- Carries the last three planets of a gearbox and delivers their torque.
- Datum: gearbox mounting face, z = 0, positive inward.
- Outside: 14 g6 to the tip at z = -35, usable for 30 mm; key 5 × 5 × 20; M5 thread in the end.
- Bearings: 17 mm bore, z = -2 to 8 and 9.5 to 19.5, inner rings 22.8 mm across with a 1.5 mm spacer between them, clamped together with a 0.3 mm shim and a 17 mm circlip.
- Planets: 24 teeth, 15.6 mm across, 14 wide, centred at z = 31.6 on radius 14.4, a 0.5 mm washer at each end, on 6 h6 pins.
- Ring teeth: 42.3 mm across, from z = 20.
- From the motor side a 15.6 mm sun reaches z = 24.2 and a 17 mm boss z = 39.5. The next carrier comes to z = 42.5. All three can float 0.2 mm nearer, until the sun's end rests on this part.
- Peaks: 60 Nm, 1,390 N per pin. Also 240 N sideways at z = -22 and 220 N thrust.
- 3,000 yearly.

A pin held at one end would tilt its planet, so the shaft ends in a cage with two walls, made in one piece with it. Turned from 40 mm bar, over 440 g would be cut away around the shaft. A tempered 42CrMo4 forging avoids that; it is then turned, milled, reamed and ground.

The cage is 40 mm across, 1.15 mm clear of the ring's teeth. Its windows are 15.2 mm high: planet, two washers and 0.2 mm play. Their round floors suit a 40 mm side cutter. The walls are 4 and 2.8 mm thick, with pin holes reamed in line to 5.975 mm for a press fit. An 18 mm bore admits the sun and boss.

The bearing journal is 17.005 mm, with a collar at one end and a circlip groove at the other. Inboard of the end thread an 11 mm circle remains under the 3 mm keyway; at 60 Nm it sees 16 × 60,000/(π × 11³) = 230 MPa, which this steel carries.

The model, in CadQuery:

```python
"""Output shaft. Its origin is on the cage's face toward the shaft end, 20 mm inward of the mounting face; z runs inward."""

import math
import cadquery as cq

EDGE, LEAD = 0.3, 0.5  # broken edges, lead-in chamfers
PILOT_H = 2  # how far the outer bearing stands out of the mounting face
RIB_W = 1.5
MODULE = 0.6
RING_TEETH, PLANETS = 72, 3
SUN_TEETH = {1: 18, 2: 24}
PLANET_TEETH = {stage: (RING_TEETH - teeth) // 2 for stage, teeth in SUN_TEETH.items()}
ORBIT = {stage: MODULE * (teeth + PLANET_TEETH[stage]) / 2 for stage, teeth in SUN_TEETH.items()}
PLANET_W = {1: 6, 2: 14}  # the second stage carries four times the torque
CENTRE_D = 2.5  # 60 degree centre hole, for grinding
RELIEF_W, RELIEF_DEPTH = 1, 0.3  # at ground shoulders
WASHER_T = 0.5
CAGE_D, CAGE_GAP = 40, 0.5
CAGE_L, CAGE_BORE, CAGE_WALL = {1: 14, 2: 22}, {1: 17, 2: 18}, {1: 3, 2: 4}
PIN_HOLE, PIN_SINK = 5.975, 6.6  # reamed to grip the pin, with a lead-in
WINDOW_D, WINDOW_R = 40, 25.5
WINDOW_H = {stage: width + 2 * WASHER_T + 0.2 for stage, width in PLANET_W.items()}
SHAFT_D, SHAFT_OUT = 14, 35  # g6, drawn at its nominal size
SHAFT_USABLE, COLLAR_D = 30, 22
END_CENTRE_D, END_THREAD_D, END_THREAD_L, END_CORE_D, END_CORE_L = 8.1, 5, 12.5, 4.2, 17  # tapped centre hole DIN 332 D M5
KEY_L = 20
KEY_FROM_TIP = 3
KEYWAY_W, KEYWAY_DEPTH = 4.98, 3  # P9
JOURNAL_D = 17.005
OUT_BEARING_W = 10
SHAFT_CLIP = dict(groove=16.2, t=1, lug=3.8, back=2.3, hole=1.7, gap=3.3)  # DIN 471 17 x 1
CLIP_PLAY = 0.1
SHIM_T = 0.3
RIB_Z = OUT_BEARING_W - PILOT_H
REAR_BEARING_Z = RIB_Z + RIB_W
CAGE_Z = {2: REAR_BEARING_Z + OUT_BEARING_W + CAGE_GAP}
TIP_Z = -CAGE_Z[2] - SHAFT_OUT
STEP_Z = TIP_Z + SHAFT_USABLE
SHAFT_GROOVE_Z = -CAGE_Z[2] - PILOT_H - SHIM_T + CLIP_PLAY
KEY_Z = TIP_Z + KEY_FROM_TIP + KEY_L / 2


def tan(degrees):
    return math.tan(math.radians(degrees))


def centre_depth(d):
    """Depth of a 60 degree centre hole."""
    return d / 2 / tan(30)


slot = SHAFT_CLIP["t"] + CLIP_PLAY
length, bore, wall = CAGE_L[2], CAGE_BORE[2], CAGE_WALL[2]

# Half section of the turned piece, as (diameter, z)
corners = [
    # tapped centre hole, from its drill point to the tip
    (0, TIP_Z + END_CORE_L + END_CORE_D / 2 * tan(20)),
    (END_CORE_D, TIP_Z + END_CORE_L),
    (END_CORE_D, TIP_Z + END_THREAD_L),
    (END_THREAD_D, TIP_Z + END_THREAD_L),
    (END_THREAD_D, TIP_Z + centre_depth(END_CENTRE_D - END_THREAD_D)),
    (END_CENTRE_D, TIP_Z),
    # shaft end, with the relief at its shoulder
    (SHAFT_D - 2 * LEAD, TIP_Z),
    (SHAFT_D, TIP_Z + LEAD),
    (SHAFT_D, STEP_Z - RELIEF_W),
    (SHAFT_D - 2 * RELIEF_DEPTH, STEP_Z - RELIEF_W),
    (SHAFT_D - 2 * RELIEF_DEPTH, STEP_Z),
    # journal, with the clip groove and the relief
    (JOURNAL_D - 2 * EDGE, STEP_Z),
    (JOURNAL_D, STEP_Z + EDGE),
    (JOURNAL_D, SHAFT_GROOVE_Z - slot),
    (SHAFT_CLIP["groove"], SHAFT_GROOVE_Z - slot),
    (SHAFT_CLIP["groove"], SHAFT_GROOVE_Z),
    (JOURNAL_D, SHAFT_GROOVE_Z),
    (JOURNAL_D, -CAGE_GAP - RELIEF_W),
    (JOURNAL_D - 2 * RELIEF_DEPTH, -CAGE_GAP - RELIEF_W),
    (JOURNAL_D - 2 * RELIEF_DEPTH, -CAGE_GAP),
    # collar
    (COLLAR_D, -CAGE_GAP),
    (COLLAR_D, 0),
    # cage
    (CAGE_D - 2 * EDGE, 0),
    (CAGE_D, EDGE),
    (CAGE_D, length - EDGE),
    (CAGE_D - 2 * EDGE, length),
    (bore + 2 * EDGE, length),
    (bore, length - EDGE),
    (bore, wall),
    # centre hole in the cage wall
    (CENTRE_D, wall),
    (0, wall - centre_depth(CENTRE_D)),
]
shaft = (
    cq.Workplane("XZ")
    .polyline([(d / 2, z) for d, z in corners])
    .close()
    .revolve(360, (0, 0), (0, 1))
)

# A window and a pin hole for each planet
windows = (
    cq.Workplane("XY", origin=(0, 0, wall))
    .polarArray(WINDOW_R, 0, 360, PLANETS)
    .circle(WINDOW_D / 2)
    .extrude(WINDOW_H[2])
)
shaft = (
    shaft.cut(windows)
    .copyWorkplane(cq.Workplane("XY", origin=(0, 0, length)))
    .polarArray(ORBIT[2], 0, 360, PLANETS)
    .cskHole(PIN_HOLE, PIN_SINK, 90)
)

# Keyway
keyway = (
    cq.Workplane(cq.Plane(origin=(0, SHAFT_D / 2, KEY_Z), xDir=(0, 0, 1), normal=(0, 1, 0)))
    .slot2D(KEY_L, KEYWAY_W)
    .extrude(-KEYWAY_DEPTH)
)

result = shaft.cut(keyway)
```
